- Travelling nut that raises one front corner of a mower, in mud and wet grass. 400 a year.
- Datum: upright M16 screw's axis; z 0 on the collar below, x toward the body wall.
- The screw's head, 24 across flats, has its underside at z 145. At least 120 mm of travel is needed.
- The block carries a 10 mm hitch plate whose face is at x 36.5. With the block right down, that plate's two M12 threads are at z 40 and 88. Nothing may stick out of its far side, which slides on the wall.
- Between them, from x 26 to 36, stands a fixed guide plate with an upright slot 32.5 wide. It alone keeps the hitch plate from turning.
- With the mower hanging: 0.67 kN down and 420 N m in the hitch plate's plane.

Two wishes collide: a long guide against 420 N m, and a short nut for travel. A solid block 100 mm high would leave 45 mm of the 145. So the block is an L. A foot 16 mm high holds the thread and travels 129 mm, while a leg 100 mm high runs in the slot and passes beside the screw's head.

The leg is 32 mm wide, with 0.5 mm of play. So it tilts and bears on two opposite corners, 100 mm apart in height, with 420 / 0.1 = 4,200 N each. They bed in until about 4,200 / (10 x 235) = 1.8 mm of each carries this at the yield point; at a tilt of 0.5 in 100 that flattens them by only 0.01 mm.

While the screw lifts the hanging mower, friction at both corners, 2 x 4.2 x 0.2 = 1.68 kN, adds to the 0.67 kN. In the foot, 2.35 kN at 24 mm give 6 x 2,350 x 24 / (32 x 16²) = 41 MPa.

Two M12 bolts, 48 mm apart, take 8.8 kN each. The leg is 12.5 mm thick, so a 22 mm bolt reaches 9.5 mm into the hitch plate and stays inside it.

Away from the two corners the stresses are low, and S235 does. The block is sawn from bright flat bar, stepped on the mill with R 4 in the corner, drilled, tapped and zinc plated.

The model, in FreeCAD:

```python
"""Slide block."""

import math

import FreeCAD as App
import Part
from FreeCAD import Vector

PLATE = 5
WALL_X = 312
INNER_X = WALL_X - PLATE
HITCH_T = 10
GUIDE_PLAY = 0.5
HITCH_X = INNER_X - GUIDE_PLAY - HITCH_T
JACK_X = 260
JACK_D = 16
SLIDE, SLIDE_LEG, SLIDE_NUT, SLIDE_BOLT_Z = (55, 32, 100), 12.5, 16, (40, 88)  # the nut, whose leg runs in the guide's slot
X = Vector(1, 0, 0)

SLIDE_FACE = HITCH_X - JACK_X
SLIDE_CORNER, SLIDE_HOLE = 4, 12.2

back, leg = SLIDE_FACE - SLIDE[0], SLIDE_FACE - SLIDE_LEG
side = -SLIDE[1] / 2

# L-shaped profile in x and z, with the inner corner rounded
shape = Part.makePolygon([
    Vector(leg - SLIDE_CORNER, side, SLIDE_NUT),
    Vector(back, side, SLIDE_NUT),
    Vector(back, side, 0),
    Vector(SLIDE_FACE, side, 0),
    Vector(SLIDE_FACE, side, SLIDE[2]),
    Vector(leg, side, SLIDE[2]),
    Vector(leg, side, SLIDE_NUT + SLIDE_CORNER),
])
bend = SLIDE_CORNER * (1 - math.sqrt(0.5))
corner = Part.Arc(
    Vector(leg, side, SLIDE_NUT + SLIDE_CORNER),
    Vector(leg - bend, side, SLIDE_NUT + bend),
    Vector(leg - SLIDE_CORNER, side, SLIDE_NUT),
).toShape()
slide = Part.Face(Part.Wire(shape.Edges + [corner])).extrude(Vector(0, SLIDE[1], 0))

holes = [Part.makeCylinder(JACK_D / 2, SLIDE_NUT)]
for z in SLIDE_BOLT_Z:
    holes.append(Part.makeCylinder(SLIDE_HOLE / 2, SLIDE_LEG, Vector(leg, 0, z), X))

result = slide.cut(holes)
Part.show(result)
```
